This part ends the base swing of a welding robot just past ±170°. A dog under the turret, 30 mm wide at 202 mm from the swing axis and 36 mm at 222 mm, has its underside 163 mm above the floor; the turret's flange, 224 mm in radius, runs at 178 mm. Behind the axis the base offers an open channel 148.6 mm wide, its floor at 161 mm, with two M12 threads 278 mm behind the axis and 56 mm to each side. The channel ends at the base's back, 312 mm behind the axis, and within 242 mm of the axis, as far as the drum at 195 mm, the base drops to 142 mm over the channel's whole width. From 262 mm inward a recess in the floor, 48 mm wide and 5 mm deep, lets the sleeve draw back. A separate polyurethane sleeve, 5 mm thick at the sides and 2.5 mm above and below, covers the contact zone and takes slow knocks. A full-speed run brings 1.1 kJ. The part may then be ruined, but it must be replaceable from behind with the robot standing. 600 a year.

The energy has to go into bending steel, so I want a ductile plate and a long beam. S235 plate, 20 mm thick and normalised, is laser cut with the grain along the beam. The horn starts 318 mm behind the axis, between two legs that take the screws and bear on the channel. It tapers from 46 to 26 mm, 36 with the sleeve, which puts contact just past 170°. At an estimated 41 kN the root sees 41,000 × 106 / 10,580 = 411 MPa and the middle of the taper 386 MPa, so it yields along its length. Slots 20 mm wide give it room to bend. They are milled, so no hard laser edge lies where the strain is highest. From 228 mm inward the tip is only 12 mm thick, so that tip and sleeve pass under the flange with 2.5 mm to spare. The screws lie outside the flange. The block draws back 30 mm, which brings the horn out from under the flange, and lifts out. A horn bent by 32 mm holds its sleeve beside the recess, where it would catch on the channel's floor, so the sleeve is cut off first.

The part in CadQuery (millimetres):

```python
"""Stop block. A tapered horn of normalised plate between two legs, along the grain; its tip meets the turret's dog just past either end of the base swing.
The buffer takes a slow knock. A run at full speed and reach, 1.1 kJ, bends the horn by 32 at 41 kN and strains it by 15% of the 26% that it bears.
The block is then renewed: its screws stand outside the turret's flange, and it slides back by 30 and lifts out.
x = 0 is the swing axis, with the block behind it at minus x; z = 0 is the block's underside, on the channel's floor, 161 above the robot's floor"""

import math
import cadquery as cq

CLEAR = {3: 3.4, 4: 4.5, 5: 5.5, 6: 6.6, 8: 9, 10: 11, 12: 13.5, 16: 18}
STOP_THICK, STOP_X, STOP_HALF, STOP_CORNER = 20, (-366, -256), 74, 40  # the stop block lies in a channel in the base, behind the turret's flange
HORN_X, HORN_WIDE, HORN_TIP, HORN_SLOT = (-318, -228, -199), (46, 26), 12, 20  # its horn's root, knee and end; width at root and tip; the tip's thickness
STOP_SCREWS = (-278, 56)


def rectangle(x0, x1, y0, y1, z=0):
    return cq.Workplane("XY", origin=((x0 + x1) / 2, (y0 + y1) / 2, z)).rect(x1 - x0, y1 - y0)


def track(start, end, size):
    """An end mill of this size runs from start to end, right through the plate."""
    (x0, y0), (x1, y1) = start, end
    return (
        cq.Workplane("XY", origin=((x0 + x1) / 2, (y0 + y1) / 2, -0.5))
        .slot2D(math.hypot(x1 - x0, y1 - y0) + size, size, math.degrees(math.atan2(y1 - y0, x1 - x0)))
        .extrude(STOP_THICK + 1)
    )


def stop_block_blank():
    return (
        rectangle(*STOP_X, -STOP_HALF, STOP_HALF)
        .extrude(STOP_THICK)
        .edges("|Z and >X").fillet(4)
        .edges("|Z and <X").fillet(STOP_CORNER)
        .union(rectangle(STOP_X[1] - 1, HORN_X[2], -HORN_SLOT, HORN_SLOT).extrude(STOP_THICK))
    )


(root, knee, end), (wide, slim) = HORN_X, ((w + HORN_SLOT) / 2 for w in HORN_WIDE)

block = stop_block_blank()

# tip
block = block.cut(rectangle(knee, knee + 44, -32, 32, HORN_TIP).extrude(STOP_THICK - HORN_TIP + 1))

# horn's flanks
for u in (-1, 1):
    path = [(end + HORN_SLOT, u * slim), (knee, u * slim), (root, u * wide)]
    for p, q in zip(path, path[1:]):
        block = block.cut(track(p, q, HORN_SLOT))

# screws
block = block.cut(
    cq.Workplane("XY", origin=(0, 0, -1))
    .pushPoints([(STOP_SCREWS[0], u * STOP_SCREWS[1]) for u in (-1, 1)])
    .circle(CLEAR[12] / 2)
    .extrude(STOP_THICK + 2)
)

result = block
```
